Inside a robot's wrist a short shaft takes the drive for the tool's rotation from a belt pulley to a mitre gear, and we need 300 of them a year. Measured outward from the gears' common apex, the mitre gear has a 10 mm bore, its back at 28 mm and an M4 set screw at 23; the bearings are 17 × 30 × 7 at 34 to 41, its housing shoulder at 41, and 15 × 28 × 7 at 62 to 69, its shoulder at 61.9; a 15 mm lip seal runs at 46 to 53, and a pulley with a 14 mm bore, 14 mm wide, is centred at 79.5 on a 5 × 5 × 12 key. Peak torque is 1.4 N m with losses, reversing, at 3300 rpm, the gear pushes the shaft outward, and one side of the seal is greased, the other dry.

Torque barely matters: at the 10 mm end it makes 16 × 1400 / (π × 10³) = 7 MPa. What matters is that gear, bearings, seal and pulley all go on in order. So the shaft is turned from C45, stepping down from a collar toward both ends.

The 20 mm collar fills the space from 28 to 34. The gear's back rests on one side of it. The other side pushes on the 17 mm bearing and passes the gear's thrust to the housing. A circlip groove at 69 holds the shaft from sliding back.

The outer bearing and the seal share a 15 mm diameter, and the shaft steps down to 14 mm just beyond them, so that bearing is pressed on over little more than its own seat. The track is induction-hardened against the lip, and the journals are ground about 0.01 mm over size.

A keyway drives the pulley end, and a flat at 23 takes the gear's set screw.

CAD program (FreeCAD, mm):

```python
"""Bevel shaft."""

import FreeCAD as App
import Part
from FreeCAD import Vector

LEAD = 0.5  # lead-in chamfer of seats and spigots
PLAY = 0.04  # half of it is taken off the shaft's diameter under the gear and under the pulley
TIGHT = {15: 0.01, 17: 0.01, 40: 0.02, 80: 0.025}  # mean interference of a bearing's inner ring, by its bore: k5 to m5; outer rings slide in H7

MOTOR_400W_SHAFT = 14
MOTOR_400W_KEY = (5, 5, 12, 23)  # width, height, length, middle above the flange
BELT_Y = 79.5
MITRE_BEARING, MITRE_BEARING_Y = (17, 30, 7), -34
SHAFT_BEARING = (15, 28, 7)
SHAFT_BEARING_Y = -62
SHAFT_COLLAR_D = 20
MITRE = (1.5, 20, 6, 28, 10, 22)  # module, teeth, face, apex to back, bore, hub
KEY_DEPTHS = {5: (3, 2.3), 6: (3.5, 2.8)}  # DIN 6885: in the shaft, in the hub
PULLEY_W = 14
EXTERNAL_CIRCLIP_GROOVE = 14.3  # groove diameter
CIRCLIP_Z, CIRCLIP_GROOVE = SHAFT_BEARING[2] - SHAFT_BEARING_Y, (EXTERNAL_CIRCLIP_GROOVE, 1.1)  # DIN 471, 15 x 1
MITRE_TOE, MITRE_SCREW_Z, MITRE_FLAT = 14, 23, 4.5


def turn(corners):
    """Revolves a profile of (radius, height) about z."""
    points = [Vector(radius, 0, height) for radius, height in corners]
    face = Part.Face(Part.makePolygon(points + points[:1]))
    return face.revolve(Vector(0, 0, 0), Vector(0, 0, 1), 360)


def key_seat(shaft, key, middle):
    """A round-ended keyway along z, on the +x side of a shaft."""
    wide, _, long = key[:3]
    depth = KEY_DEPTHS[wide][0]
    x, r = shaft / 2 - depth, wide / 2
    low, high = middle - (long - wide) / 2, middle + (long - wide) / 2
    edges = [
        Part.LineSegment(Vector(x, r, low), Vector(x, r, high)).toShape(),
        Part.Arc(Vector(x, r, high), Vector(x, 0, high + r), Vector(x, -r, high)).toShape(),
        Part.LineSegment(Vector(x, -r, high), Vector(x, -r, low)).toShape(),
        Part.Arc(Vector(x, -r, low), Vector(x, 0, low - r), Vector(x, r, low)).toShape(),
    ]
    return Part.Face(Part.Wire(edges)).extrude(Vector(depth + 1, 0, 0))


def bevel_shaft_profile():
    """The 17 mm bearing is pressed over its own seat only, the 15 mm one over its seat and the 2.5 mm outside it; neither is pressed over the seal's track, which the 17 mm one passes loose."""
    mitre, end = (MITRE[4] - PLAY / 2) / 2, (MOTOR_400W_SHAFT - PLAY / 2) / 2
    inner, outer = ((bore + TIGHT[bore]) / 2 for bore in (MITRE_BEARING[0], SHAFT_BEARING[0]))
    collar, step, top = -MITRE_BEARING_Y, MITRE_BEARING[2] - MITRE_BEARING_Y, BELT_Y + PULLEY_W / 2
    gear_end = [(mitre - LEAD, MITRE_TOE), (mitre, MITRE_TOE + LEAD), (mitre, MITRE[3]), (SHAFT_COLLAR_D / 2, MITRE[3]), (SHAFT_COLLAR_D / 2, collar)]
    return gear_end + [(inner, collar), (inner, step), (outer, step + 1), (outer, top - PULLEY_W - 1), (end, top - PULLEY_W), (end, top - LEAD), (end - LEAD, top)]


groove, wide = CIRCLIP_GROOVE
profile = bevel_shaft_profile()
shaft = turn([(0, MITRE_TOE), *profile, (0, profile[-1][1])])
shaft = shaft.cut(turn([(groove / 2, CIRCLIP_Z), (groove, CIRCLIP_Z), (groove, CIRCLIP_Z + wide), (groove / 2, CIRCLIP_Z + wide)]))
shaft = shaft.cut(key_seat(MOTOR_400W_SHAFT, MOTOR_400W_KEY, BELT_Y))
shaft = shaft.cut(Part.makeBox(2, 10, 6, Vector(MITRE_FLAT, -5, MITRE_SCREW_Z - 3)))

result = shaft
Part.show(result)
```
